A grid of flow-setting trays needs a middle member, and this is it. The datum is the axis of the grid's adjusting screw, at mid-length. The grid's end channels have flat backs 700 mm each way, 57 mm high and centred on the axis. Ten trays come up to the member from each side. Their legs start 3 mm below the axis and go up past its top, and their ends must rest against its sides.

Above it, a bar 25.4 mm wide slides lengthwise between the tray ends, its underside 35.7 mm above the axis; leave it 5 mm or more on every side. The 16 mm screw enters one end by 24 mm, and a 4 mm cross pin, 22 mm long, has to be driven into it there, 13.9 mm from the end. The trays bring 1.8 kN, spread evenly. 60 a year.

A hollow section lets the screw run inside and gives the trays two flat sides, so this is a rectangular tube, 38.1 wide, 50.8 high and 3.2 mm thick, 1,400 mm long, in mild steel.

Its width sets the gap between the tray ends, which leaves the sliding bar 6.3 mm on each side. Its top is 25.4 mm above the axis, 10 mm under the bar, and gives each tray leg about 23 mm of flat side to be welded on.

1.8 kN spread over 1.4 m makes 315 Nm, about 46 MPa, and a sag under 2 mm. The bore is 31.7 mm wide, room for the screw and its 22 mm pin. A 6 mm hole goes right across, 13.9 mm from one end, so that a punch can drive the pin home. The work is one saw cut at each end and one drilling.

The part in OpenSCAD (millimetres):

```openscad
// Stringer. It lies along z about its mid-length, with the screw's end at +z; y is up.

$fn = 96;

HEAVY = 19.05;
BEAM = 50.8;
SMALL_CHANNEL = [38.1, 57.15, 4.76];
VENT = 6;
FRAME_X = 885;
GRID_X = 700;
GRID_END = GRID_X + SMALL_CHANNEL[0];
// runs under the sliding bar, in line with the adjusting screw; the trays butt on it
STRINGER = [38.1, 50.8];
STRINGER_WALL = 3.2;
STRINGER_R = 4.8;
ADJUST = 50;
BASE_X = FRAME_X - BEAM + 8;
SPRING_PIN = 4;
// two pins across the screw, measured from BASE_X, end the grid's travel; the first, inner one lies in this tube
STOP_PINS_AT = [
    GRID_END - ADJUST - SPRING_PIN / 2 - BASE_X,
    GRID_END + HEAVY + SPRING_PIN / 2 - BASE_X
];

eps = 0.01;

module rounded_bar(size, r, length) {
    linear_extrude(height = length, center = true)
        offset(r = r)
            offset(delta = -r)
                square(size, center = true);
}

module bore() {
    rounded_bar(
        [STRINGER[0] - 2 * STRINGER_WALL, STRINGER[1] - 2 * STRINGER_WALL],
        STRINGER_R - STRINGER_WALL,
        2 * GRID_X + 2 * eps
    );
}

module vent() {
    translate([0, 0, BASE_X + STOP_PINS_AT[0]])
        rotate([0, 90, 0])
            cylinder(d = VENT, h = 2 * STRINGER[0], center = true);
}

module stringer() {
    difference() {
        rounded_bar(STRINGER, STRINGER_R, 2 * GRID_X);
        bore();
        vent(); // the inner stop pin is driven in through it
    }
}

stringer();
```
